A small gripper lifts flat badges, 27 mm wide, out of closely set stacks. Two of these parts reach down from its jaws and hold the badge by its long sides.

- Each is screwed to the flat outer face of a jaw, 8 mm wide, with M3 threads 3.5 and 10 mm above the jaw's lower edge. The face is free for 14 mm above that edge; there the gripper's housing juts out over it.
- The tip must be 45 mm below that edge, and goes 5 mm down beside the badge.
- With the jaws open, the two inner faces are 31 mm apart.
- Outside the inner face there are only 4 mm before the next stack. Along the badge there are 16 mm between two guide pins.
- Grip: 11 N on each.
- A badge may lie up to 1 mm off centre, and must not be caught on its top edge.
- Twenty a year, plus spares.

With 4 mm from the inner face to the next stack the part has to be thin, and it must not bend, so I choose 304 stainless steel, 3.04 mm thick. A straight strip 8 mm wide and 58.5 mm long is enough. It matches the jaw and leaves 4 mm to the guide pin on each side.

The laser cuts the outline, and two 3.4 mm holes are drilled in a jig. The inner face is then ground away at the tip, 2 mm high at 30°, so that a badge off centre slides in instead of being hit from above.

The badge pushes the finger away from its jaw, so it bends at the lower screw hole. The grip's lowest point is 46.5 mm below that hole: 11 x 46.5 / (4.6 x 3.04² / 6) = 72 MPa, well below yield. The tip gives about 0.1 mm.

Tumbling takes off the burrs that would scratch badges.

The model, in build123d:

```python
"""Finger. y runs up, with the tip at y = 51 and the jaw's lower edge at y = 96; z = 0 is the inner face."""

import math
from collections import namedtuple
from build123d import *

ADD, CUT = Mode.ADD, Mode.SUBTRACT
DOWN = (0, 0, -1)
PITCH = {3: 0.5, 4: 0.7, 5: 0.8, 6: 1.0, 8: 1.25, 12: 1.75}  # ISO 261 coarse
CLEAR = {3: 3.4, 4: 4.5, 5: 5.5, 6: 6.6, 8: 9}  # ISO 273 medium
POINT_ANGLE = 140
FINGER_W = 8
FINGER_T = 3.04
FINGER_Z = (51, 109.5)
FINGER_SCREWS = (99.5, 106)
FINGER_BEVEL, FINGER_BEVEL_ANGLE = 2, 30
Drilled = namedtuple("Drilled", "at way d depth kind through pitch", defaults=("drill", True, 0))


def drilled(points, z, way, d, depth, kind="drill", through=True, pitch=0):
    return [Drilled((x, y, z), way, d, depth, kind, through, pitch) for x, y in points]


def first_drill(hole):
    """Diameter and full-diameter depth of the drill that opens a hole, before its tap or reamer."""
    if hole.kind == "tap":
        pitch = hole.pitch or PITCH[hole.d]
        return round(hole.d - pitch + 0.01, 1), hole.depth + (0 if hole.through else 3 * pitch)
    if hole.kind == "ream":
        return round(hole.d - (0.2 if hole.d < 13 else 0.5), 1), hole.depth + (0 if hole.through else 1)
    return hole.d, hole.depth


def drill(holes):
    """Cuts holes into the part that is being built. Threads are plain, at the major diameter."""
    tools = []
    for hole in holes:
        plane = Plane(hole.at, z_dir=hole.way)
        tools.append(Solid.make_cylinder(hole.d / 2, hole.depth, plane))
        if not hole.through and hole.kind != "sink":
            d, depth = first_drill(hole)
            tip = depth + d / 2 / math.tan(math.radians(POINT_ANGLE / 2))
            half = Face(Wire.make_polygon([(0, 0, hole.depth / 2), (d / 2, 0, hole.depth / 2), (d / 2, 0, depth), (0, 0, tip)]))
            tools.append(Solid.revolve(half, 360, Axis.Z).moved(Location(plane)))
    add(tools, mode=CUT)


def prism(sketch, z0, z1, mode=ADD, plane=Plane.XY):
    extrude(sketch.moved(Location(plane.offset(z0))), z1 - z0, dir=plane.z_dir, mode=mode)


def outline(points):
    """A polygon; a third number rounds that corner."""
    face = Face(Wire.make_polygon([Vector(p[0], p[1]) for p in points]))
    for x, y, r in (p for p in points if len(p) > 2 and p[2]):
        face = face.fillet_2d(r, [face.vertices().sort_by_distance((x, y, 0))[0]])
    return Sketch([face if face.normal_at().Z > 0 else -face])


def flat_piece(x0, x1, y0, y1, t, holes=(), windows=(), r=1, taps=()):
    """A cut sheet. holes: (x, y, d); windows: (x, y, wide, high, radius)."""
    with BuildPart() as sheet:
        with BuildSketch():
            with Locations(((x0 + x1) / 2, (y0 + y1) / 2)):
                RectangleRounded(x1 - x0, y1 - y0, r)
            for x, y, d in holes:
                with Locations((x, y)):
                    Circle(d / 2, mode=CUT)
            for x, y, wide, high, corner in windows:
                with Locations((x, y)):
                    RectangleRounded(wide, high, corner, mode=CUT)
        extrude(amount=t)
        if taps:
            drill(taps)
    return sheet.part


FINGER_HOLES = drilled([(0, z) for z in FINGER_SCREWS], FINGER_T, DOWN, CLEAR[3], FINGER_T)
FINGER_EDGE = FINGER_BEVEL * math.tan(math.radians(FINGER_BEVEL_ANGLE))

tip = FINGER_Z[0]
with BuildPart() as finger:
    add(flat_piece(-FINGER_W / 2, FINGER_W / 2, *FINGER_Z, FINGER_T, r=1.5, taps=FINGER_HOLES))
    prism(outline([(tip, 0), (tip + FINGER_BEVEL, 0), (tip, FINGER_EDGE)]), -FINGER_W, FINGER_W, CUT, Plane.YZ)

result = finger.part
```
